On our foam model aircraft each landing flap hangs from the wing by a thin film along the underside. A film can peel from foam when the flap is knocked or pulled. We want a second, flexible tie inside the hinge gap that takes such loads and hardly resists the motion.

The gap is 1.3 mm wide at the underside. Both walls are foam, 9.7 mm high, and each leans 3° away from the other toward the top, where the gap is open. The flap is 472 mm long and goes down 35° from closed, which opens the gap further. Its pushrod can pull with 10.5 N when the servo stalls.

Two flaps per aircraft make 10,000 ties a year. They work outdoors, from 0 to 40 °C.

The tie should be loaded along its glued faces, since glue on foam is strong in shear and weak in peel. A strip of cloth folded into the gap does that on one side only. One leg is bonded to each wall, and the fold joins them at the bottom. When the flap is pulled down, the wing's leg is drawn along the foam, but the flap's leg is peeled upward from its lower end. A rearward pull is taken by the film, along its own glue.

Cloth 0.1 mm thick bends freely, and two layers take only 0.2 mm of the gap. The strip is cut on a die and folded hot, so it drops in already shaped. The fold has an outer radius of 0.65 mm, half the gap, and lies at the bottom beside the film, close to the axis where the flap turns. The legs lean 3° like the walls.

Each leg is 7.5 mm high, which stays below the top of the 9.7 mm wall. The strip is 466 mm long, just short of the flap's ends. One leg then has 3,500 mm² of glue, and a downward pull as large as the rod's 10.5 N shears the wing's leg with about 0.003 MPa. The flap's leg takes the same pull in peel: about 0.023 N per mm of length if it is spread evenly, but about 0.5 N per mm if a knock at one end loads only 20 mm. Whether the glue holds that on this foam is open, and a peel test must show it before the die is ordered.

The part in OpenSCAD (millimetres):

```openscad
// Flap hinge cloth, drawn upside down: the fold is at +Z and the legs point to -Z. Y runs along the hinge.

$fn = 96;

FOAM_DRAFT = 3;
CLOTH_T = 0.1;
CLOTH_LEG = 7.5;  // folded into the gap against the film
HINGE_GAP = 1.3;
TAPE_L = 466;

// The lean of the cloth's legs, and the outer radius of its fold.
lean = FOAM_DRAFT;
radius = HINGE_GAP / 2 / cos(lean);

function polar(angle, radius) = radius * [cos(angle), sin(angle)];

function arc(radius, from, to, steps = $fn / 2) =
    [for (i = [0:steps]) polar(from + (to - from) * i / steps, radius)];

module cloth_profile() {
    inner = radius - CLOTH_T;
    right_leg = polar(lean - 90, CLOTH_LEG);
    left_leg = [-right_leg.x, right_leg.y];

    polygon(concat(
        [polar(lean, inner) + right_leg, polar(lean, radius) + right_leg],
        arc(radius, lean, 180 - lean),
        [polar(180 - lean, radius) + left_leg, polar(180 - lean, inner) + left_leg],
        arc(inner, 180 - lean, lean)
    ));
}

module cloth() {
    rotate([90, 0, 0])
        linear_extrude(height = TAPE_L, center = true)
            cloth_profile();
}

cloth();
```
